- Main half of a soap pump's spout. A second shell will close it along the upright middle plane and follow whatever line and joint this half sets.
- Datum: pump axis. The ABS head has a level round socket, 8.65 mm across, from 3.1 to 13.9 mm out; soap enters by a 3 mm port at its bottom.
- Out to 6.5 mm from the axis the socket is flattened on one side, the right as seen from the axis, 3.5 mm from its centre line.
- The head's cap leaves a 9 mm opening round the spout, out to 16 mm.
- Soap must leave at least 50 mm out, aimed downward, and no part may rise more than 23 mm above the socket's centre.
- Pressure up to 1 bar; wet with detergent.
- 200,000 a year. Our moulds have no slanted cores.

A closed tube with a bent end can't be cored here, but half a tube pulls straight out of the mould. I use ABS, so that it cements to the head and welds to its other half.

The spout is 8.5 mm across with a 3.5 mm channel. It starts level to fill the socket, rises at 11 degrees, then turns down at 38 degrees through a 10 mm bend and ends 60 mm from the axis. Its 2.5 mm wall is thick for the pressure, but it has to hold the joint: a rebate along both inner edges, 1.2 mm wide and 1 mm deep. The other shell's lips sit in it for ultrasonic welding, with 1.3 mm of wall outside them.

A flat on the root, 0.8 mm deep and 3 mm long, meets the socket's flat, so the spout can only be cemented in with its tip down and at the right depth.

CAD program (CadQuery, mm):

```python
"""Spout.

The origin is on the socket's centre line, 3.5 mm out from the pump axis; X points outward, Z up.
"""

import math

import cadquery as cq

SPOUT_D = 8.5
SPOUT_WALL = 2.5
SPOUT_EDGE = 0.6
SPOUT_RISE, SPOUT_DROP, SPOUT_BEND = 11, 38, 10
SPOUT_ROOT, SPOUT_RUN, SPOUT_TIP = 12.5, 31.5, 16.5  # its three legs, from corner to corner
KEY_L = 3
KEY_DEPTH = 0.8
LAP_W = 1.2
LAP_H = 1


def spout_key():
    """The flat on the spout's root, which sets its depth and keeps its tip pointing down."""
    return cq.Workplane().box(2 * KEY_L, SPOUT_D, SPOUT_D).translate((0, KEY_DEPTH - SPOUT_D, 0))


def spout_line():
    """The spout's centre line, with its two corners rounded."""
    rise, drop = math.radians(SPOUT_RISE), math.radians(SPOUT_DROP)
    # Length that each bend takes off the legs beside it
    root = SPOUT_BEND * math.tan(rise / 2)
    knee = SPOUT_BEND * math.tan((rise + drop) / 2)
    return (
        cq.Workplane("XZ")
        .hLine(SPOUT_ROOT - root)
        .tangentArcPoint((root * (1 + math.cos(rise)), root * math.sin(rise)))
        .polarLine(SPOUT_RUN - root - knee, SPOUT_RISE)
        .tangentArcPoint(
            (knee * (math.cos(rise) + math.cos(drop)), knee * (math.sin(rise) - math.sin(drop)))
        )
        .polarLine(SPOUT_TIP - knee, -SPOUT_DROP)
        .wire()
    )


def spout_shell():
    """Half of the spout, on -Y, with a rebate along both edges."""
    # Two shells, since one moulding needs a slanted core for the tip
    bore = SPOUT_D / 2 - SPOUT_WALL
    line = spout_line()
    rod = cq.Workplane("YZ").circle(SPOUT_D / 2).sweep(line)
    rod = rod.faces("%PLANE").edges().chamfer(SPOUT_EDGE)
    hollow = cq.Workplane("YZ").circle(bore).sweep(line)
    rebate = cq.Workplane("YZ").rect(2 * LAP_H, 2 * (bore + LAP_W)).sweep(line)
    size = 2 * (SPOUT_ROOT + SPOUT_RUN + SPOUT_TIP)
    other_half = cq.Workplane().box(size, SPOUT_D, size, centered=(True, False, True))
    return rod.cut(hollow).cut(rebate).cut(other_half)


result = spout_shell().cut(spout_key())
```
